If someone hauls a pool robot out by its 12 mm cable, 250 N must reach the motor box without loading the sealed plug; this part, one of 40,000 a year, stands over the plug and grips the cable with a loose saddle on the other side. The datum is the cable's vertical axis at the top of two bosses on the box's cover, which take 3.5 mm screws 26 mm to each side and 5.5 mm behind the axis. The plug is 33 mm across and 21 mm high, a bend guard above begins at 56 mm, and a neighbour leaves 12.5 mm behind the axis at the feet. The saddle meets the part in the cable's mid-plane, with 2.9 mm screws 12 mm to each side, 39.5 mm up.

The plug must stay free, so this is a small portal. Its legs are 35 mm apart, which leaves 1 mm on each side, and the clamp sits 13 mm above the plug.

Three ribs in the half-round seat bite 1.1 mm into the jacket. A smooth seat would rely on friction alone. The clamp is 11 mm high, and two blind bosses take the saddle's screws.

The feet turn outward so that a screwdriver reaches them from above. That puts each screw 6.2 mm outside its leg's middle, and 125 N × 6.2 mm bends a leg on average 4.5 mm thick and 11 mm deep to about 21 MPa. The screws also sit 5.5 mm behind the cable, which with the direct pull brings the leg to about 31 MPa. The pull opens the corner between leg and foot, so that corner has a 0.5 mm radius, which just clears the screw's head. The stress there is some 1.9 times as high, about 59 MPa. Acetal, which yields at about 65 MPa, carries that with a tenth to spare and takes up little water. A leg 1 mm thinner would stand at about 45 MPa, which a sharp corner at least doubles. Even this radius, which is larger against a thinner leg, raises it some 1.7 times, to about 77 MPa. Both are past yield. The mould parts at the face that meets the saddle, and a slide draws the holes in the feet.

The model, in CadQuery:

```python
"""Cable bridge. The cable's axis is the z axis, the tops of the cover's bosses are at z = 204.5, and behind is -y."""

import cadquery as cq

WALL = 2.5
DRAFT, LEAST_DRAFT = 1.0, 0.6
PLAY = 0.2  # a side, where mouldings run or slide
LARGE, MEDIUM, SMALL = 4.2, 3.5, 2.9  # thread-forming screws
PILOT = {LARGE: 3.5, MEDIUM: 2.9, SMALL: 2.4}
CLEAR = {LARGE: 4.6, MEDIUM: 3.9, SMALL: 3.3, 4: 4.5}
BOSS = {LARGE: 9, MEDIUM: 7.5, SMALL: 6.4}
PUMP_LEG_Z = 204.5
CABLE_D = 12
CLAMP_Z, CLAMP_HEIGHT, CLAMP_DEPTH, CLAMP_LEG_X, CLAMP_SCREW_X, CLAMP_FOOT_X = 244, 11, 11, 17.5, 12, 26
CLAMP_LEG, CLAMP_FOOT, CLAMP_BITE = 4.6, 3.6, 1.1
ALONG = "XZ"  # sketched in x and z, grown along -y


def pilot(size, depth, points):
    """The cored hole in which a thread-forming screw cuts its thread."""
    return cq.Workplane(ALONG).pushPoints(points).circle(PILOT[size] / 2).extrude(depth, taper=LEAST_DRAFT)


CLAMP_FEET = [(way * CLAMP_FOOT_X, -CLAMP_DEPTH / 2) for way in (-1, 1)]
CLAMP_UNDER, CLAMP_TOP = CLAMP_Z - CLAMP_HEIGHT / 2, CLAMP_Z + CLAMP_HEIGHT / 2
CLAMP_SCREWS = [(way * CLAMP_SCREW_X, CLAMP_Z) for way in (-1, 1)]


def clamp_strap(reach):
    """Half of the cable's strain relief; three ribs bite into the jacket, so that the robot can hang on its cable."""
    r = CABLE_D / 2
    teeth = [
        (r - bite, CLAMP_Z + 3.5 * k + z)
        for k in (-1, 0, 1)
        for bite, z in ((0, -0.7), (CLAMP_BITE, -0.5), (CLAMP_BITE, 0), (0, 1.4))
    ]
    waist = (
        cq.Workplane(ALONG)
        .polyline([(0, CLAMP_UNDER), (r + PLAY, CLAMP_UNDER), *teeth, (r + PLAY, CLAMP_TOP), (0, CLAMP_TOP)])
        .close()
        .revolve(360, (0, 0, 0), (0, 1, 0))
    )
    half = cq.Workplane(ALONG).center(0, CLAMP_Z).rect(2 * reach, CLAMP_HEIGHT).extrude(CLAMP_DEPTH, taper=LEAST_DRAFT)
    under = cq.Workplane("XY", origin=(0, 0, CLAMP_UNDER - 1))
    band = under.rect(2 * reach, 2 * WALL).extrude(CLAMP_HEIGHT + 2)
    barrel = under.circle((CABLE_D + 4.6) / 2).extrude(CLAMP_HEIGHT + 2)
    return band.union(barrel).intersect(half).cut(waist)


def make_cable_bridge():
    # Stands over the plug and takes the pull of the cable, which opens the rounded corner between leg and foot
    outer, toe, instep = CLAMP_LEG_X + CLAMP_LEG, CLAMP_FOOT_X + 4, PUMP_LEG_Z + CLAMP_FOOT
    leg = (
        cq.Workplane(ALONG)
        .moveTo(CLAMP_LEG_X, PUMP_LEG_Z)
        .lineTo(toe, PUMP_LEG_Z)
        .lineTo(toe, instep)
        .lineTo(outer + 0.5, instep)
        .tangentArcPoint((outer, instep + 0.5), relative=False)
        .lineTo(outer, CLAMP_TOP)
        .lineTo(CLAMP_LEG_X, CLAMP_TOP)
        .close()
        .extrude(CLAMP_DEPTH, taper=LEAST_DRAFT)
    )
    bosses = cq.Workplane(ALONG).pushPoints(CLAMP_SCREWS).circle(BOSS[SMALL] / 2).extrude(CLAMP_DEPTH + 1, taper=DRAFT)
    holes = (
        cq.Workplane("XY", origin=(0, 0, PUMP_LEG_Z))
        .pushPoints(CLAMP_FEET)
        .circle(CLEAR[MEDIUM] / 2)
        .extrude(CLAMP_FOOT)
    )
    return (
        clamp_strap(CLAMP_LEG_X + 1)
        .union(leg)
        .union(leg.mirror("YZ"))
        .union(bosses)
        .cut(pilot(SMALL, CLAMP_DEPTH - 1, CLAMP_SCREWS))
        .cut(holes)
    )


result = make_cable_bridge()
```
